Hot gas has to get from a small glow engine to its silencer, round a right angle. Take the middle of the engine's exhaust face, gasket included, as zero: z leaves the engine, x points forward, y lies across both.

The port is 7.5 mm, and two M3 x 8 cap screws hold you at y ±10.5. The silencer's inlet is a 12 mm pipe that starts at x 24, z 30 and runs forward. A silicone hose, 12 mm inside, joins the two and reaches back to x 11; a cable tie closes it at x 15. The silencer has its own foot, so you carry only a share of its shaking.

Gas comes at 300 to 350 °C. Do not throttle the port noticeably. Fuel, oil and grit cover the outside. 10,000 pieces a year.

A flange, a duct and a bend could be a steel tube brazed to a plate, but that means three operations and a tight bend. Die casting in A380 makes it in one shot and stands this heat at low load.

The duct runs 30 mm out and turns forward. The outlet is 12 mm outside, to suit the hose, and ends at x 20. That gives the hose 9 mm to grip and leaves 4 mm for misalignment.

The passages taper from 8.8 mm at their mouths to about 7.4 mm at the elbow, so two straight cores can draw out. The narrowest place still has 43 mm², against 44 in the port. Walls are at least 1.6 mm round the gas, and 1.5 mm between the screw holes and the flange's rear edge.

The flange is 3.5 mm thick at the screws, with 6.4 mm seats that clear their heads beside the duct. The screw holes are cast with taper, so nothing needs drilling.

The model, in build123d:

```python
"""Header, in the brief's axes. UP to LEFT only name axes here: +x, called AFT, points forward."""

from build123d import *

HEADER_DUCT = 30
HEADER_OUTLET = 20
HEADER_SCREW = 10.5
XY = Plane.XY
YZ = Plane.YZ
UP, DOWN, AFT, FORE, RIGHT, LEFT = (Vector(v) for v in ((0, 0, 1), (0, 0, -1), (1, 0, 0), (-1, 0, 0), (0, 1, 0), (0, -1, 0)))
SIDES = (1, -1)


def outline(points, r=0):
    """A flat face through points; a third number is that corner's radius, else r."""
    corners = [Vector(*p[:2]) for p in points]
    turn = sum(a.cross(b).Z for a, b in zip(corners, corners[1:] + corners[:1]))
    face = Face(Wire.make_polygon(corners if turn > 0 else corners[::-1]))
    for p, corner in zip(points, corners):
        if radius := (p[2] if len(p) > 2 else r):
            face = face.fillet_2d(radius, [face.vertices().sort_by_distance(corner)[0]])
    return face


def flipped(points):
    return [(-p[0], *p[1:]) for p in reversed(points)]


def both(points):
    """Half an outline, completed about its upright middle line."""
    return points + [p for p in flipped(points) if p[0]]


def prism(plane, sketch, start, end, draft=0):
    """The sketch drawn along the plane's normal from start to end, narrowing by the draft."""
    solids = []
    for face in sketch.faces():
        solid = Solid.extrude(face.moved(Location((0, 0, start))), (0, 0, end - start))
        if draft:
            walls = [f for f in solid.faces() if f.bounding_box().size.Z > abs(end - start) / 2]
            solid = solid.draft(walls, Plane((0, 0, start), z_dir=(0, 0, end - start)), draft)
        solids.append(solid.moved(plane.location))
    return solids


def cylinder(a, b, d, d_end=None):
    way = Vector(b) - Vector(a)
    plane = Plane(a, z_dir=way)
    return Solid.make_cone(d / 2, d_end / 2, way.length, plane) if d_end else Solid.make_cylinder(d / 2, way.length, plane)


def rod(a, b, d, d_end=None):
    add(cylinder(a, b, d, d_end))


def ball(centre, d, pole=UP):
    return Solid.make_sphere(d / 2, Plane(centre, z_dir=pole))


def drill(holes):
    """Each hole is (mouth, floor, diameter)."""
    add([cylinder(*hole) for hole in holes], mode=Mode.SUBTRACT)


FLANGE_T = 3.5
PIPE_D = 12
HEADER_SEATS = [((0, s * HEADER_SCREW, FLANGE_T + 3), (0, s * HEADER_SCREW, FLANGE_T), 6.4) for s in SIDES]


def header_passages():
    return cylinder((0, 0, -1), (0, 0, HEADER_DUCT + 1), 8.8, 7.4), cylinder((HEADER_OUTLET + 1, 0, HEADER_DUCT), (-2, 0, HEADER_DUCT), 8.8, 7.4)


with BuildPart() as part:
    add(prism(XY, outline([(0, -HEADER_SCREW - 8, 3.4), (9, 0, 6), (0, HEADER_SCREW + 8, 3.4), (-7.4, 2.8), (-7.5, 0), (-7.4, -2.8)]), 0, FLANGE_T + 1))
    add(prism(YZ, outline(both([(20, 0), (20, FLANGE_T - 0.2), (0, FLANGE_T + 0.4)])), -10, 10), mode=Mode.INTERSECT)
    rod((0, 0, 1), (0, 0, HEADER_DUCT), PIPE_D + 0.4)
    add(ball((0, 0, HEADER_DUCT), PIPE_D + 0.8, AFT))
    rod((0, 0, HEADER_DUCT), (HEADER_OUTLET, 0, HEADER_DUCT), PIPE_D)
    add(header_passages(), mode=Mode.SUBTRACT)
    drill(HEADER_SEATS)
    add([cylinder((0, s * HEADER_SCREW, 0), (0, s * HEADER_SCREW, FLANGE_T), 3.8, 3.3) for s in SIDES], mode=Mode.SUBTRACT)

result = part.part
```
